- The turning half of a flat-faced selector valve in a syringe pump. It joins the central hole of a fixed plate to one of six others and shuts the remaining five.
- Fixed plate: polished quartz glass, seven 1.2 mm holes, one on the axis and six at 3.32 mm radius, 60° apart.
- Drive shaft behind: a 5 mm pad on the axis presses with 140 N. Two pins, 2.5 and 2 mm, stand 5.5 mm above and below the axis and project 1.7 mm past the pad. In this position the open port lies to the right, seen from the front.
- Pad and fixed plate are 3.8 mm apart at the springs' working height.
- Housing bore: 17.2 mm.
- The motor has 210 N mm to turn it.
- Water, ethanol and dilute bleach at up to 7 bar, 5 to 55 °C; no passage under 1 mm.
- Yearly need: 1,500.

Sealing wants pressure on the face, and turning wants a small radius. Both ask for a small contact area, so only a raised land 9.6 mm across touches the fixed plate. Less the groove and the shut holes, it bears on 62 mm², which gives 140 / 62 = 2.3 MPa. At a friction of 0.2 it turns with 0.2 × 140 × 3.2 = 90 N mm, well under 210. But clean glass on glass can start at 0.9, and water is no sure lubricant for it. That takes 0.9 × 140 × 3.2 = 403 N mm, nearly twice what the motor has, so a rotor of quartz glass can stall. The rotor is therefore of carbon-filled PTFE, which slides on polished glass at 0.2 or less. Liquid at 7 bar under the whole land would lift with 0.7 × 72 = 51 N, so the springs keep it shut.

Carbon-filled PTFE resists all three liquids. The disc is turned and milled, and its land lapped flat. It is softer than glass: the pad bears on its back with 140 / 19.6 = 7.1 MPa, and may sink in by about 0.1 mm over time. The springs follow, and the pins, 1.7 mm long in holes 2 mm deep, still clear the floors by 0.2 mm.

One groove, 1.2 mm wide and deep, runs from the centre to the port circle. Beyond its end 0.9 mm of land remains to seal. The disc is 16.8 mm across, which gives the pin holes room outside the groove. These are 2.6 and 2.1 mm wide, so the rotor fits the pins one way only.

The model, in build123d:

```python
"""Rotor, of carbon-filled PTFE, lying on its back: z = 0 is the face on the drive shaft's pad, z points to the front, y up, and x to the right as seen from the front."""

import math
from build123d import *

HEAD_T = 15.5
FACE_D = 20
SLOPE = 30
PORT_R = 13
PORT_DEPTH = 6.5
PORT_H = HEAD_T - (PORT_R - FACE_D / 2) * math.tan(math.radians(SLOPE))
GLAND_H = 0.48
PASSAGE_SLOPE = 40  # the bores that lead from the six ports to the fixed plate lean more than the ports' own 30 degrees, for a small sealing face
FLOOR_R, FLOOR_H = PORT_R - PORT_DEPTH * math.sin(math.radians(SLOPE)), PORT_H - PORT_DEPTH * math.cos(math.radians(SLOPE))
PASSAGE_R = FLOOR_R - (FLOOR_H - GLAND_H) * math.tan(math.radians(PASSAGE_SLOPE))
ROTOR_D, ROTOR_T, LAND_D, LAND_H, GROOVE_W, GROOVE_H = 16.8, 3.8, 9.6, 0.3, 1.2, 1.2  # only the raised land, 62 mm2, bears on the stator
PIN_R = 5.5
PIN_PLAY = 0.1
PIN_DEPTH = 2
PINS = [(2.5, PIN_R), (2, -PIN_R)]  # diameter, y: unequal, so that the rotor goes on one way only
UP = (Align.CENTER, Align.CENTER, Align.MIN)

with BuildPart() as rotor:
    Cylinder(ROTOR_D / 2, ROTOR_T - LAND_H, align=UP)
    Cylinder(LAND_D / 2, ROTOR_T, align=UP)
    with BuildSketch(Plane.XY.offset(ROTOR_T)):  # joins the middle to one port
        with Locations((PASSAGE_R / 2, 0)):
            SlotCenterToCenter(PASSAGE_R, GROOVE_W)
    extrude(amount=-GROOVE_H, mode=Mode.SUBTRACT)
    for d, y in PINS:
        with Locations((0, y)):
            Cylinder((d + PIN_PLAY) / 2, PIN_DEPTH, align=UP, mode=Mode.SUBTRACT)

result = rotor.part
```
